Under the turning body of a desk camera, this piece carries the pan bearing and houses a coiled lead. Measured from the pan axis in the body's underside, it closes a shell recess 57 square and 5 deep with M2 screws at (±25, ±25), seats a 32 x 4 bearing ring from z -3.3 to 0.7 round a 26.8 hub flange, and leaves 3.5 below a servo face and a lid, both at z 5, for two turns of 2.8 lead, which leaves at y 24.7; M2 threads take posts at (±20.5, ±20.5) and, at (-25.6, 18.5), a 0.46 bracket that runs under the servo's tail. The fixed foot lies at z -2.8 with a well of 34.8 down to z -3.6, and its 3 mm pin, 18.85 out at -45° from x with the pan at 0, and up to z -0.8, must stop the body 155° either way with 160 N, while a hand adds 100 N down and 2.9 N m of tilt; 500 a year, in household dust.

Bearing seat, neck and outline should share one axis, so they are milled from below in one set-up, in 6061. The lead's chamber follows from above, and the piece is anodised.

The plate is 5 thick: the chamber takes 3.5 and leaves 1.5. The seat is 32.03, with 0.03 of play for retaining compound, and the ring stops on a lip 0.8 thick. A hand's 100 N and 2.9 N m shear that lip with at most (100 / (π x 32) + 2900 / (π x 16²)) / 0.8 = 5.8 MPa. A collar of 34 leaves about 1 mm of wall round the ring and dips into the foot's well.

Outside it, a neck of 43 reaches to 0.4 above the foot, which keeps most dust out. The pin's groove is cut into this neck, 3.5 wide and 2.2 deep, and the land between its ends is the stop.

The lead leaves through a groove 2.6 wide that grips its jacket, so its movement stays in the coil.

The part in build123d (millimetres):

```python
"""Body floor."""

from build123d import *

LEAD = 0.3
FOOT_H = 7.2
FOOT_Z = 0.3  # the rubber pad under the foot stands this proud
PAN_GAP = 2.8
BODY_W, BODY_R, BODY_H = 60, 5, 29.2
WALL = 1.5
FOOT_TOP = FOOT_Z + FOOT_H
BODY_Z = FOOT_TOP + PAN_GAP
PAN_RANGE = (-150, 150)
OVERRUN = 5
CLEAR = {2: 2.4, 2.5: 2.9, 3: 3.4}
SINK = {2: 4.5, 2.5: 5.6}  # ISO 10642 countersinks
BOND = 0.03
SHEET = 0.46  # stainless, of the bracket under the servo's tail
SERVO_L, SERVO_W, SERVO_H, SERVO_NOSE = 34, 20, 23, 9.5
SERVO_MID = SERVO_NOSE - SERVO_L / 2
TAIL_HOLE = SERVO_MID - 15
HORN_FACE = 3.5
PAN_OD = 32
BEARING_W = 4
SUPPLY_D = 2.8
GRIP_W = SUPPLY_D - 0.2  # a groove in the foot and one in the floor grip the supply lead by its jacket
SERVO_ROOF = 0.8
SERVO_GAP = 0.4
PAN_FACE_Z = BODY_Z + BODY_H - SERVO_ROOF - SERVO_GAP - SERVO_H
FLOOR_T = PAN_FACE_Z - BODY_Z
FLOOR_PLAY = 0.1
FLOOR_PITCH = 50
CHAMBER_R, CHAMBER_FLAT, CHAMBER_CORNER, CHAMBER_Z = 26, -18.7, 7, PAN_FACE_Z - HORN_FACE  # the supply lead coils in here, under the lid
EXIT_Y = CHAMBER_R - GRIP_W / 2
EXIT_L = 16.5
EXIT_RIB = 1.2
PAN_FLANGE = 0.8
PAN_LIP_D = 29.6
PAN_SEAT_Z = CHAMBER_Z - PAN_FLANGE
PAN_BEARING_Z = PAN_SEAT_Z - BEARING_W
NECK_D, NECK_H, COLLAR_D = 43, 2.4, 34
STOP_R = 18.85
STOP_ANGLE = -45
STOP_GROOVE_W = 3.5
STOP_GROOVE_H = 2.2
STOP_SWEEP = PAN_RANGE[1] + OVERRUN - 1  # the groove's round end lets the pin on by one degree more
POST_PITCH = 41
LINK_BAR, LINK_SLIT, LINK_NECK, LINK_EYE, LINK_EYE_D, LINK_PLAY = 4.2, 0.8, 2, (-25.6, 18.5), 5, 0.5
LINK_X = TAIL_HOLE - LINK_BAR / 2 - LINK_SLIT - LINK_NECK / 2
DOWN = (Align.CENTER, Align.CENTER, Align.MAX)


def square(pitch):
    return [(x * pitch / 2, y * pitch / 2) for x, y in ((1, 1), (-1, 1), (-1, -1), (1, -1))]


def level(z):
    return Plane.XY.offset(z)


def edges_at(part, z):
    return part.edges().filter_by(Plane.XY).filter_by_position(Axis.Z, z - 1e-3, z + 1e-3)


def rim(part, z):
    """The outer edges of the largest flat face at that height."""
    return part.faces().filter_by(Plane.XY).filter_by_position(Axis.Z, z - 1e-3, z + 1e-3).sort_by(SortBy.AREA)[-1].outer_wire().edges()


def ring(part, d, z):
    """The round edge of that diameter at that height."""
    return [e for e in edges_at(part, z).filter_by(GeomType.CIRCLE) if abs(2 * e.radius - d) < 1e-3]


def corners(sketch):
    """The vertices of a sketch at which its outline has a kink."""
    ways = lambda v: [e.tangent_at(t) for e in sketch.edges() for t in (0, 1) if (e.position_at(t) - Vector(v)).length < 1e-5]
    return [v for v in sketch.vertices() if len(w := ways(v)) == 2 and w[0].cross(w[1]).length > 0.02]


def arc_slot(radius, middle, sweep, width):
    with BuildSketch(mode=Mode.PRIVATE) as s:
        with BuildLine(mode=Mode.PRIVATE) as path:
            CenterArc((0, 0), radius, middle - sweep / 2, sweep)
        SlotArc(path.edge(), width)
    return s.sketch


def body_outline(inset=0):
    with BuildSketch(mode=Mode.PRIVATE) as s:
        RectangleRounded(BODY_W - 2 * inset, BODY_W - 2 * inset, BODY_R - inset)
    return s.sketch


def coil_room():
    """Round, but flat beside the servo's tail and along the rib of the way out."""
    with BuildSketch(mode=Mode.PRIVATE) as s:
        Circle(CHAMBER_R)
        with Locations((CHAMBER_FLAT, 0)):
            Rectangle(BODY_W, BODY_W, align=(Align.MAX, Align.CENTER), mode=Mode.SUBTRACT)
        with Locations((0, CHAMBER_R - GRIP_W - EXIT_RIB)):
            Rectangle(BODY_W, BODY_W, align=(Align.MAX, Align.MIN), mode=Mode.SUBTRACT)
        fillet([v for v in corners(s) if v.X < -1], CHAMBER_CORNER)
    return s.sketch


def coil_chamber():
    """The room, and the groove behind a round-nosed rib in which the lead leaves it."""
    with BuildSketch(mode=Mode.PRIVATE) as s:
        add(coil_room())
        with Locations((0, EXIT_Y)):
            Rectangle(EXIT_L, GRIP_W, align=(Align.MAX, Align.CENTER))
        with Locations((-EXIT_L, EXIT_Y)):
            Circle(GRIP_W / 2)
        with Locations((0, CHAMBER_R - GRIP_W - EXIT_RIB / 2)):
            Circle(EXIT_RIB / 2, mode=Mode.SUBTRACT)
    return s.sketch


def link_room(right, across, neck, end):
    """Open to the floor's left edge: round the pan bracket's bar as far as x = right, and beside its neck as far as y = end."""
    left = -BODY_W / 2 - 2
    with BuildSketch(mode=Mode.PRIVATE) as s:
        Polygon((left, -across), (right, -across), (right, across), (neck, across), (neck, end), (left, end), align=None)
        fillet(s.vertices(), 1.7)
    return s.sketch


def link_seat():
    """The bracket's eye lies on this; it also keeps the chamber's wall off the servo."""
    return link_room(CHAMBER_FLAT + 2, SERVO_W / 2 + 1.5, LINK_EYE[0] + LINK_EYE_D / 2 + LINK_PLAY / 2, LINK_EYE[1] + LINK_EYE_D / 2 + LINK_PLAY)


def link_pocket():
    """Under the bracket's screws and neck."""
    return link_room(TAIL_HOLE + LINK_BAR / 2 + LINK_PLAY, SERVO_W / 2 + 1, LINK_X + LINK_NECK, LINK_EYE[1] - LINK_EYE_D / 2 - LINK_PLAY)


def stop_groove():
    return arc_slot(STOP_R, STOP_ANGLE, 2 * STOP_SWEEP, STOP_GROOVE_W)


collar = PAN_BEARING_Z - BODY_Z
with BuildPart() as floor:
    extrude(body_outline(WALL + FLOOR_PLAY), FLOOR_T)
    chamfer(rim(floor, FLOOR_T), LEAD)
    Cylinder(NECK_D / 2, NECK_H, align=DOWN)
    Cylinder(COLLAR_D / 2, -collar, align=DOWN)
    for outline, deep in ((coil_chamber(), PAN_FACE_Z - CHAMBER_Z), (link_pocket(), PAN_FACE_Z - CHAMBER_Z), (link_seat(), SHEET)):
        extrude(level(FLOOR_T) * outline, deep, dir=(0, 0, -1), mode=Mode.SUBTRACT)
    Hole(PAN_LIP_D / 2)
    with Locations((0, 0, collar)):  # seat of the 6705, which stops on the lip
        Hole((PAN_OD + BOND) / 2, BEARING_W)
    chamfer(ring(floor, PAN_OD + BOND, collar) + ring(floor, NECK_D, -NECK_H), LEAD)
    extrude(level(-NECK_H) * stop_groove(), STOP_GROOVE_H, dir=(0, 0, 1), mode=Mode.SUBTRACT)
    with Locations(*square(POST_PITCH), LINK_EYE):
        Hole(2 / 2)
    with Locations(*[Location((x, y, 0), (180, 0, 0)) for x, y in square(FLOOR_PITCH)]):
        CounterSinkHole(CLEAR[2] / 2, SINK[2] / 2, counter_sink_angle=90)

result = floor.part
```
